- The surface on which laboratory staff clamp samples for indentation and scratch tests; it gets scratched and must be replaceable from above.
- Lies on a flat plate, 108 mm square, with M5 threads, 10.5 mm deep, at (±27, ±28.5) mm from the centre.
- Customers' clamps and vices use M4 screws and should find a place for samples of many sizes.
- Nothing may stand above the surface when no sample is on it.
- Load: 5 kg of sample, 400 N down from the tip, 200 N sideways in a scratch.
- 40 a year, plus spares.

Flatness and a grid of threads are what the user sees. The plate is milled from 6061-T6, with outline and holes from above, then faced to thickness and anodised.

It covers the whole support, 108 × 108 mm, so the 400 N goes straight through and bending doesn't set the thickness. The threads do: 6.5 mm gives an M4 screw 1.6 diameters.

There are 25 M4 holes, five by five, at 16 mm one way and 21.5 mm the other. They span 64 × 86 mm. The grid has to miss the four M5 countersinks, which are 11.2 mm wide. The nearest thread is 8.6 mm from a countersink's centre, which leaves 1 mm of metal between them.

Countersunk screws from above keep the surface clear and let the plate be changed without touching what lies below.

The part in CadQuery (millimetres):

```python
"""Sample plate."""

import cadquery as cq

SAMPLE, SAMPLE_SCREWS, GRID = (108, 6.5), (27, 28.5), (16, 21.5, 5)
CLEAR = {2: 2.4, 2.5: 2.9, 3: 3.4, 4: 4.5, 5: 5.5, 6: 6.6, 8: 9}

plate = (
    cq.Workplane("XY")
    .box(SAMPLE[0], SAMPLE[0], SAMPLE[1], centered=(True, True, False))
    .edges("|Z")
    .fillet(1)
    .faces(">Z")
    .workplane(origin=(0, 0, 0))
    .rarray(GRID[0], GRID[1], GRID[2], GRID[2])
    .hole(4)  # M4 for sample clamps
    .faces(">Z")
    .workplane(origin=(0, 0, 0))
    .rarray(2 * SAMPLE_SCREWS[0], 2 * SAMPLE_SCREWS[1], 2, 2)
    .cskHole(CLEAR[5], 2.24 * 5, 90)
)

result = plate
```
